- A small camera has to look along a water cannon's jet. This part holds it on the cannon's elbow.
- Datum: centre of a flat round pad, 42 mm across, on the elbow; x across the jet, y backward along it, z up from the pad.
- The pad has two M5 threads, 9 mm deep, at x ±11, y 0, reached from above before the camera goes in.
- The camera's axis runs parallel to the jet at x 0, z 69. Its body has two flat sides 72 mm apart, each with M4 threads at y 20 and y 42, z 69. Its round front is 70 mm across.
- The camera weighs 0.76 kg; jolts reach 10 g in any direction.
- Constant spray, and heat from the fire.
- 120 a year.

The camera is held by two flat sides, and the pad lies below it, so a U of sheet is the direct answer: one blank, two bends. Laser and brake need no tool of their own at this volume. Stainless 304 stands the spray without a coating that could chip under the screws.

The cheeks are 72 mm apart inside, so the camera's flats sit against them and the M4 screws don't pull them in. They rise to z 76, 7 mm above the camera's axis, and run from y -12 to 53, which takes in both pairs of screws. Their front upper corners are cut off at a slant.

A sideways jolt gives 0.76 × 98 = 75 N, or 37 N on each cheek. Taken as a free arm 67 mm high, 65 mm wide and 3 mm thick, a cheek sees about 26 MPa at its foot.

The base has two 5.5 mm holes at x ±11. The open top lets the driver reach them.

The model, in build123d:

```python
"""Sight bracket."""

from build123d import *

CLEAR = {3: 3.4, 4: 4.5, 5: 5.5, 6: 6.6, 8: 9, 10: 11, 12: 13.5, 16: 17.5}
SIDES = (1, -1)
SIGHT_SCREW = 11
SIGHT_RISE, SIGHT_BACK, SIGHT_HALF, SIGHT_EARS, SIGHT_T = 69, 31, 39, 11, 3  # the camera's place on its bracket
DOWN = (Align.CENTER, Align.CENTER, Align.MAX)


def facing(origin, normal):
    """A place on a face, with z pointing out of the metal."""
    return Location(Plane(origin, z_dir=normal))


def on_top(points, z):
    return [Pos(x, y, z) for x, y in points]


def bore(places, d, depth):
    with Locations(*places):
        Cylinder(d / 2, depth, align=DOWN, mode=Mode.SUBTRACT)


def folded(points, t, r, plane=Plane.XY):
    """The section of a bent sheet: one skin runs through the points, and the metal lies to its left."""
    line = [Vector(p) for p in points]
    left = [Vector(a.Y - b.Y, b.X - a.X).normalized() for a, b in zip(line, line[1:])]
    other = [p + (u + v) * (t / (1 + u.dot(v))) for p, u, v in zip(line, left[:1] + left, left + left[-1:])]
    with BuildSketch(plane) as sketch:
        Polygon(*line, *other[::-1], align=None)
        for p, q, u, v in zip(line[1:], other[1:], left, left[1:]):
            for corner, radius in zip((p, q), (r + t, r) if u.cross(v).Z > 0 else (r, r + t)):
                fillet(sketch.vertices().sort_by_distance(corner)[0], radius)
    return sketch.sketch


half, front, rear = [(SIGHT_HALF, SIGHT_RISE + 7), (SIGHT_HALF, 0)], -12, SIGHT_BACK + 22
with BuildPart() as bracket:
    extrude(folded([(-x, z) for x, z in half] + half[::-1], SIGHT_T, SIGHT_T, Plane.XZ.offset(-front)), rear - front, dir=(0, 1, 0))
    with BuildSketch(Plane.YZ):
        Polygon((front, 32), (SIGHT_BACK - 20, SIGHT_RISE + 7), (front, SIGHT_RISE + 7), align=None)
    extrude(amount=SIGHT_HALF, both=True, mode=Mode.SUBTRACT)
    bore(on_top([(side * SIGHT_SCREW, 0) for side in SIDES], SIGHT_T), CLEAR[5], SIGHT_T)
    bore([facing((side * SIGHT_HALF, SIGHT_BACK + y * SIGHT_EARS, SIGHT_RISE), (side, 0, 0)) for side in SIDES for y in SIDES], CLEAR[4], SIGHT_T)

result = bracket.part
```
